- Red front cover of a robot's column, the face that guests see. No visible screws.
- Datum: the base's axis, heights from the floor, front at -y.
- Below: a ring's crest, 234 mm wide, ends at z = 380; its outside has a radius of about 261.
- Behind: the rear cover's sides are 227 mm apart at y = -222 and slide inside this one.
- Fixing: steel crossmembers with their front at y = -225, at z = 430, 650 and 990, with upright slots at x = ±101, screwed from behind.
- Top: a black neck panel about 190 mm wide starts at z = 1036, its lower corners rounded to 36 mm. A tilted screen cover bounds it above: z = 1074 at y = -261, z = 1129 at y = -222.
- Hands, wet cloths, an occasional knock. It carries no trays.
- 1,500 per year.

The cover continues the ring, so it takes the ring's curve: radius 261 in plan and 234 mm wide. ABS with a 3 mm wall is enough, as steel behind it does the carrying.

At this number a mould is right, and a shallow curved shell draws straight to the front. Its two side lips are 9 mm deep. They lean 2 degrees outside and 3 inside, where the mould's halves shut, and they cover the rear cover's edges, with 0.7 mm to spare at the lips' ends and almost none at their roots.

Six cored bosses reach back from the curved wall to the crossmembers and take 3.5 mm thread-forming screws from behind. A moulding this tall varies in length with shrinkage, which the crossmembers' upright slots allow for.

At the top the cover is cut parallel to the screen and opened round the neck panel with a narrow seam, so that its sides run up beside the panel.

The part in CadQuery (millimetres):

```python
"""Column front."""

import math
import cadquery as cq

WALL, DRAFT, SEAM = 3, 1, 0.5
LEAN = math.tan(math.radians(DRAFT))
SHUT_OFF = 3  # the draft of an edge at which a mould's halves shut on each other
COLUMN_Z = 380
COLUMN_W, COLUMN_R, COLUMN_LIP_Y, COLUMN_LIP = 234, 261, -222, 9
COLUMN_TAPER = 2
NECK_W = 190
NECK_Z = 1036
NECK_CORNER = 36
HOOD_TOP = 1246
SCREEN_AT, SCREEN_TILT = (0, -203, 1188), 35
CAT_BACK = -18
SHEET_T = 3
RAIL = (20, 40)
RAIL_Y = -202
RAIL_FRONT = RAIL_Y - RAIL[1] / 2
CROSS_Z = (430, 650, 990)
FRONT_BOSS_X = 101
SIDES = (-1, 1)


def tan(degrees):
    return math.tan(math.radians(degrees))


def both(half):
    """A symmetric outline from its right half."""
    return [*half, *[(-x, y) for x, y in reversed(half)]]


BRACKET_Y = RAIL_FRONT - SHEET_T


def head_plane(out, y):
    """The height at y of the plane parallel to the glass, so far in front of it."""
    angle = 90 - SCREEN_TILT
    return SCREEN_AT[2] + (y - SCREEN_AT[1]) * tan(angle) + out / math.cos(math.radians(angle))


def screw_bosses(tips, room):
    """Cored bosses for 3.5 mm thread-forming screws, from these tips forward into the wall round the room."""
    peg = cq.Workplane(obj=cq.Solid.makeCone(6.6 / 2, 6.6 / 2 + 40 * LEAN, 40))
    boss = peg.cut(cq.Workplane(obj=cq.Solid.makeCone(1.45, 1, 40))).val()
    bosses = (
        cq.Workplane("XZ", origin=(0, BRACKET_Y, 0))
        .pushPoints(tips)
        .eachpoint(lambda place: boss.moved(place), True)
    )
    return room.intersect(bosses)


def neck_outline(grow):
    half = NECK_W / 2 + grow
    corners = both([(half - 1, NECK_Z - grow), (half + 1, 1140)])
    return cq.Sketch().polygon([*corners, corners[0]]).vertices("<Y").fillet(NECK_CORNER + grow)


def front_plan(inset, lean, height):
    """Its sides lean so much from the root of the lips."""
    root_x, root_y = COLUMN_W / 2 - inset - COLUMN_LIP * tan(COLUMN_TAPER), COLUMN_LIP_Y - COLUMN_LIP
    base = cq.Workplane("XY", origin=(0, 0, COLUMN_Z - 5))
    return (
        base.polyline(both([(root_x + along * tan(lean), root_y + along) for along in (-50, 20)]))
        .close()
        .extrude(height)
        .intersect(base.circle(COLUMN_R - inset).extrude(height))
        .edges("|Z")
        .edges("<Y")
        .fillet(5 - inset)
    )


def front_bosses(x, heights, radius):
    """From the steel behind to the curved face."""
    room = cq.Workplane("XY").circle(radius - WALL / 2).extrude(HOOD_TOP)
    return screw_bosses([(s * x, z) for s in SIDES for z in heights], room)


# the side view: upright back, drafted foot and a top parallel to the glass
side = (
    cq.Workplane("YZ")
    .polyline(
        [
            (COLUMN_LIP_Y, COLUMN_Z + 0.2),
            (COLUMN_LIP_Y, head_plane(CAT_BACK - 1, COLUMN_LIP_Y)),
            (-270, head_plane(CAT_BACK - 1, -270)),
            (-270, COLUMN_Z + 0.2 + (COLUMN_LIP_Y + 270) * LEAN * 0.6),
        ]
    )
    .close()
    .extrude(COLUMN_W, both=True)
)

neck = (
    cq.Workplane("XZ", origin=(0, -230, 0))
    .placeSketch(neck_outline(SEAM), neck_outline(SEAM + 0.7).moved(cq.Location(cq.Vector(0, 0, 40))))
    .loft(ruled=True)
)

front = (
    front_plan(0, COLUMN_TAPER, 800)
    .cut(front_plan(WALL, SHUT_OFF, 800))
    .intersect(side)
    .cut(neck)
    .union(front_bosses(FRONT_BOSS_X, CROSS_Z, COLUMN_R))
)

result = front
```
